A servo motor with a plain 1.2 mm shaft needs its pinion. It runs at about 27,000 rpm and passes 5.4 mN m at stall.

Measured from the motor's front face, the nose ends at 0.5 mm and the shaft at 2.85 mm. The wheel to be driven has 34 teeth of module 0.3, shifted -0.6, at 6.3 mm centres. It lies between 2.0 and 2.8 mm. All round is a fixed pocket 3.5 mm across, closed at 3.0 mm.

The pinion is fitted to the shaft before the motor goes in, and it has to pass through that pocket. Our finest hob is module 0.3. We make 1,500 servos a year, with one pinion in each.

The centres leave eight teeth for the pinion. Unshifted they would be undercut, so they move outward by 0.6 module, past the limit of 0.53. The addendum is shortened to 0.83 module. Over the tips the pinion is then 3.26 mm and clears the pocket by 0.12 mm all round.

It is 2 mm long, though the wheel is only 0.8 mm thick. The rest is grip on the shaft. A bore of 1.19 mm makes a press fit, and the stall torque asks for only 5.4 / 4.5 = 1.2 MPa of shear on that surface. Under the tooth roots 0.41 mm of metal remains.

Brass C360 is enough for this torque and is easy to bore and hob at such a size. The blank is turned, its bore is sized, and the teeth are hobbed on that bore so that they run true.

CAD program (build123d, mm):

```python
"""Motor pinion. It stands on z = 0, which lies 0.85 mm in front of the motor's front face; its far end is flush with the shaft's."""

import math
from collections import namedtuple
from build123d import *

Gear = namedtuple("Gear", "module teeth shift addendum thinning")
MOTOR_PINION = Gear(0.3, 8, 0.6, 0.83, 0.06)
PRESSURE_ANGLE = math.radians(20)


def tip_d(gear):
    return gear.module * (gear.teeth + 2 * gear.shift + 2 * gear.addendum)


def base_d(gear):
    return gear.module * gear.teeth * math.cos(PRESSURE_ANGLE)


def root_d(gear):
    return gear.module * (gear.teeth + 2 * gear.shift - 2.5)


MOTOR_PINION_H = 2
MOTOR_PINION_BORE = 1.19


def level(z):
    return Plane.XY.offset(z)


def polar(radius, angle):
    return radius * math.cos(angle), radius * math.sin(angle)


def half_tooth(gear, radius):
    """Half the angle that an involute tooth spans at this radius."""
    roll = math.acos(min(base_d(gear) / 2 / radius, 1))
    thickness = math.pi / 2 + 2 * gear.shift * math.tan(PRESSURE_ANGLE) - gear.thinning
    return thickness / gear.teeth + math.tan(PRESSURE_ANGLE) - PRESSURE_ANGLE - math.tan(roll) + roll


def teeth_sketch(gear, root, tip, z=0, play=0):
    """Involute teeth between two radii at height z, the first on +x; play moves each flank outward."""
    pitch, start, wider = 2 * math.pi / gear.teeth, max(root, base_d(gear) / 2), 2 * play / base_d(gear)
    radii = [start + (tip - start) * share for share in (0, 0.12, 0.35, 0.65, 1)]
    with BuildSketch(level(z)) as sketch:
        with BuildLine():
            for k in range(gear.teeth):
                middle, foot = k * pitch, half_tooth(gear, root) + wider
                flanks = [[polar(r, middle + side * (half_tooth(gear, r) + wider)) for r in radii] for side in (-1, 1)]
                for side, flank in zip((-1, 1), flanks):
                    Spline(*flank)
                    if start > root:
                        Line(polar(root, middle + side * foot), flank[0])
                ThreePointArc(flanks[0][-1], polar(tip, middle), flanks[1][-1])
                ThreePointArc(polar(root, middle + foot), polar(root, middle + pitch / 2), polar(root, middle + pitch - foot))
        make_face()
    return sketch.sketch


def gear_sketch(gear, z=0):
    return teeth_sketch(gear, root_d(gear) / 2, tip_d(gear) / 2, z)


with BuildPart() as part:
    extrude(gear_sketch(MOTOR_PINION), MOTOR_PINION_H)
    Hole(MOTOR_PINION_BORE / 2, MOTOR_PINION_H)

result = part.part
```
